During a mattress test a technician measures how far a press rod has sunk, by holding a rule to something that moves with it. Design that something; one is needed a year.

It is fixed to a steel block on the rod. The block's left face is 29 mm from the rod's axis and has an M16 thread, 23 deep, pointing straight at the technician's side. The measuring point must lie at least 250 mm out from the rod's axis, and must still be level after months of use. People will lean a hand on it: reckon with 250 N at its end. The rod moves slowly up and down in a dry room.

A plain round bar does this, as long as a leaning hand can't bend it. It is 16 mm across and 290 mm long, and goes 20 mm into the block, so its end stands 299 mm from the rod's axis.

The thread is 50 mm long: 20 for the block, and the rest for a long nut that locks the bar against the block's face. It ends in a groove 13 mm across, just outside the nut. With 250 N at the end the groove sees 250 x 242 = 60 N m, or 280 MPa. That would bend mild steel for good, so the bar is 42CrMo4.

Bright bar is straight and smooth enough to measure on, so only the ends and the thread are turned. Blackening protects it in a dry room without adding thickness.

CAD program (CadQuery, mm):

```python
"""Gauge bar. z = 0 is its threaded end, inside the block and 9 from the rod's axis; z runs outward, away from the rod."""

import cadquery as cq

COARSE = {4: 0.7, 5: 0.8, 6: 1, 8: 1.25, 10: 1.5, 12: 1.75, 16: 2}
EDGE = 0.5  # lead-in on turned edges and at the mouths of tapped and reamed holes

GAUGE_BAR_IN = 20
GAUGE_NUT_H = 24

d, length = 16, 290
pitch = COARSE[d]
shoulder = GAUGE_BAR_IN + GAUGE_NUT_H + 6  # the sinkage is measured on it
root, width = d - 1.5 * pitch, 4

bar = (
    cq.Workplane("XY")
    .circle(d / 2)
    .extrude(length)
    .faces("<Z").edges().chamfer(0.7 * pitch)
    .faces(">Z").edges().chamfer(EDGE)
)

# The groove in which the thread ends at its shoulder.
relief = (
    cq.Workplane("XY", origin=(0, 0, shoulder - width))
    .circle(d / 2 + 1)
    .circle(root / 2)
    .extrude(width)
)

result = bar.cut(relief)
```
